Background: in a toy quadcopter, a gear at the bottom drives a propeller at the top, through a shaft in two plain bearings. Flying time depends on weight, and garden use means damp.

Along the shaft, from its lower end:

- 0 to 4.1: a plastic gear wheel, bore 1.92, which must not slip.
- 4.1 to 4.4: a nylon thrust washer, bore 2.2.
- 4.4 to 6.4 and 24.2 to 26.2: oiled bronze bushes, bore 2.0.
- 26.4 to 28.6: a plastic collar, bore 1.92, pressed on from above.
- From 28.6: the propeller's hub, bore 2.0 for 7 mm and narrower beyond. A 1.2 mm screw crosses it at 31.6.

Load: 8.2 mN m of torque and 0.54 N of lift, at up to 5,280 rpm.

Quantity: 200,000 a year.

Torque hardly loads a 2 mm shaft, so it can be hollow. A tube of 1.97 with a 1.4 bore sees 8.2 x 0.985 / 1.10 mm⁴ = 7 MPa in shear away from its cross hole. It weighs 0.42 g where a solid pin would weigh 0.84. Stainless 304, drawn hard, stands the damp.

The tube is sawn to 35 mm, which ends just before the hub's bore narrows. It is then cross drilled and deburred, and ground to 1.97. That leaves 0.03 to run in the bushes and 0.05 of grip for wheel and collar. The cross hole is 1.25, at 31.6, so the 1.2 screw passes with little play.

A press fit alone might let the wheel creep round, so the lowest 3.6 mm is knurled. The wall is only 0.285 thick there, so the knurling is done on a plug that supports it from inside. Both ends have a 0.1 chamfer, to enter bushes and bores without scraping.

The model, in build123d:

```python
"""Rotor shaft."""

from build123d import *

DECK_Z = 30                           # underside of the bushes' housing, above the ground
PROP_Z = 53.5
HUB_SCREW_Z = 3
WHEEL_HUB = 4.1
SHAFT_D = 1.97
SHAFT_BORE = 1.4
SHAFT_LENGTH = 35
SHAFT_CHAMFER = 0.1
CROSS_HOLE_D = 1.25
BUSH_LENGTH = 2
BUSH_PROUD = 0.1
WASHER = (2.2, 5, 0.3)                             # nylon washer M2
SPIGOT = 0.6
TUBE_TOP = 21
BUSH_Z = (DECK_Z - SPIGOT - BUSH_PROUD, DECK_Z + TUBE_TOP + BUSH_PROUD - BUSH_LENGTH)
WASHER_Z = BUSH_Z[0] - WASHER[2]
WHEEL_Z = WASHER_Z - WHEEL_HUB                     # also the lower end of the shaft
CROSS_HOLE_Z = PROP_Z + HUB_SCREW_Z - WHEEL_Z
UP = (Align.CENTER, Align.CENTER, Align.MIN)

# The knurl at its lower end, which drives the wheel, is drawn plain
with BuildPart() as shaft:
    Cylinder(SHAFT_D / 2, SHAFT_LENGTH, align=UP)
    chamfer(shaft.edges().filter_by(GeomType.CIRCLE), SHAFT_CHAMFER)
    Cylinder(SHAFT_BORE / 2, SHAFT_LENGTH, align=UP, mode=Mode.SUBTRACT)
    with Locations((0, 0, CROSS_HOLE_Z)):
        Cylinder(CROSS_HOLE_D / 2, 2 * SHAFT_D, rotation=(90, 0, 0), mode=Mode.SUBTRACT)

result = shaft.part
```
